Twelve times a year we need a tie between the tips of a robot forearm's two ribs. Only one rib carries the wrist, and the tie must make the other share its load.

Datum is the wrist's axis, with x toward the elbow and z up. The ribs' inner faces are 100 mm apart. Both have solid steel for about 55 mm round the point (129, 243), and that is where the tie belongs. A drum of 215 mm radius turns about the wrist's axis between the ribs and must not touch it.

Wrist, claw and load weigh 500 kg together. Count half of that as passing through the tie, and expect jolts when the arm stops. The joint to the ribs is made before the forearm is painted.

Half of 500 kg is 2.45 kN, carried across 100 mm. If both ends are held fast, the bending is 2.45 × 50 = 123 Nm. A solid bar of 70 × 50 mm that is turned, and so bends over its corners, has at least 23,700 mm³ of section modulus, so the stress is about 5 MPa and jolts don't matter. I choose that size for its 240 mm of weld round each end, which spreads the load into the ribs.

It is S355 flat bar, sawn 100 mm long to fill the gap, and no other machining is done to it before welding. Bar and ribs are all 50 mm thick, so they are warmed first, or the welds could crack. The square cut also sets the ribs' distance at their tips.

The bar sits at (129, 243) and is turned by 45°. Its nearest corner is then 235 mm from the wrist's axis, which leaves almost 20 mm to the turning drum.

CAD program (FreeCAD, mm):

```python
"""Toe block.

Drawn about its own axis, not the wrist's: z runs along the bar, from the rib that carries the wrist (z = 0) to the other.
x lies along the 70 mm side, which rises toward the elbow at 45 degrees once the bar is in place.
"""

import FreeCAD as App
import Part
from FreeCAD import Vector

RIB_GAP = 100

result = Part.makeBox(70, 50, RIB_GAP, Vector(-35, -25, 0))
Part.show(result)
```
